A scanning lidar hangs upside down through a 78 mm hole in a robot's deck, and this part holds it there. The lidar is 76 mm across and weighs 190 g. It has four M3 threads at (±20, ±22) from its axis, and its lead leaves upward on that axis. The deck offers two M4 threads at (±49, 31), y being to the rear. Technicians reach in only from behind, and another plate begins at y 44. Yearly need: 1,000.

The lidar has to lift out upward as a unit, so the plate lies on top of the deck and bridges the hole. At 116 x 84 mm it overlaps the hole by 19 mm at each side and 3 mm at front and rear, and it stops 2 mm short of the plate behind.

Two M4 screws are enough. Both are behind the lidar's axis, where a driver reaches them, and the lidar's own weight presses the front edge on the deck.

The plate is laser-cut from 3 mm 5052 aluminium with no bends. It has 3.4 mm holes for the lidar's screws, 4.5 mm holes for its own, and a 14 mm hole in the middle for the lead.

The part in build123d (millimetres):

```python
"""Lidar plate. The origin lies 200 mm behind the lidar's axis, at the height of the plate's underside; y points to the rear."""

from build123d import *

CLEAR = {3: 3.4, 4: 4.5, 5: 5.5, 6: 6.6, 8: 9}  # clearance holes
LIDAR_Y = -200
DECK_T = 3
LIDAR_PITCH = (40, 44)
LIDAR_PLATE, LIDAR_PLATE_SCREWS, LIDAR_LEAD_HOLE = (116, 84), [(-49, -169), (49, -169)], 14  # the lidar hangs from it through the upper deck


def grid(across, along):
    return [(x * across / 2, y * along / 2) for x in (-1, 1) for y in (-1, 1)]


def circles(places, d):
    """Discs of one diameter at the given places."""
    return [Pos(p[0], p[1]) * Face(Wire.make_circle(d / 2)) for p in places]


def shifted(places, x=0, y=0):
    return [(p[0] + x, p[1] + y) for p in places]


LIDAR_SCREWS = shifted(grid(*LIDAR_PITCH), y=LIDAR_Y)

with BuildPart() as plate:
    with BuildSketch():
        with Locations((0, LIDAR_Y)):
            RectangleRounded(*LIDAR_PLATE, 6)
        for places, d in ((LIDAR_PLATE_SCREWS, CLEAR[4]), (LIDAR_SCREWS, CLEAR[3]), ([(0, LIDAR_Y)], LIDAR_LEAD_HOLE)):
            add(circles(places, d), mode=Mode.SUBTRACT)
    extrude(amount=DECK_T)

result = plate.part
```
